Each wheel of a 5 t cart is sprung by two die springs, and each spring stands on one of these. The ear passes its force into an upright steel plate, to which it is joined for good. Measure from the spring's axis.

- Spring: 63 mm outside, 38 inside. Greatest force 11.6 kN, at full upward travel.
- An M20 post runs down the axis and slides through the ear. A 36 mm shoulder on it lands on top as bump stop, and adds up to 3.5 kN while the 5 t come aboard over one pair of wheels; a nut 30 across flats stops the droop from below.
- The upright plate is 30 thick, its near face 2 from the axis. It has a shoulder whose outer corner is 27.5 from the axis and whose inner step is 82.5 away. A 12 mm relief hole is centred on the corner between shoulder and step.
- 160 a year. Indoors, painted.

A block of 25 mm S355 plate does this; laser cutting gives the outline, and one drilled hole completes it.

The ear is 117 x 65. Its width just holds the 63 mm spring. Its root reaches 82.5 from the spring's axis and butts against the step, so it reaches 55 mm over the shoulder, touches it for 49 mm beside the corner's relief, and is welded on two edges.

The spring's axis lies 27.5 beyond the shoulder. Spring and bump stop together press with up to 15.1 kN. That is 415 N m on a 65 x 25 section, or 61 MPa, and the plate hardly yields under the spring. The spring's axis is 17 off the middle of the upright plate, so the weld also sees some twist, about 0.26 kN m.

The hole is 24 mm: 2 of room all round the M20 post, so a post slightly out of line never binds, yet small enough for both the 36 shoulder and the nut to land on solid steel.

The model, in FreeCAD:

```python
"""Spring ear."""

import FreeCAD as App
import Part
from FreeCAD import Vector

CARRIER_W = 380
POST_X = 272.5
EAR_T = 25
EAR_L = 117
EAR_W = 65
EAR_HOLE = 24

ear = Part.makeBox(EAR_L, EAR_W, EAR_T, Vector(CARRIER_W / 2 - POST_X, -EAR_W / 2, 0))
ear = ear.cut(Part.makeCylinder(EAR_HOLE / 2, EAR_T))

result = ear
Part.show(result)
```
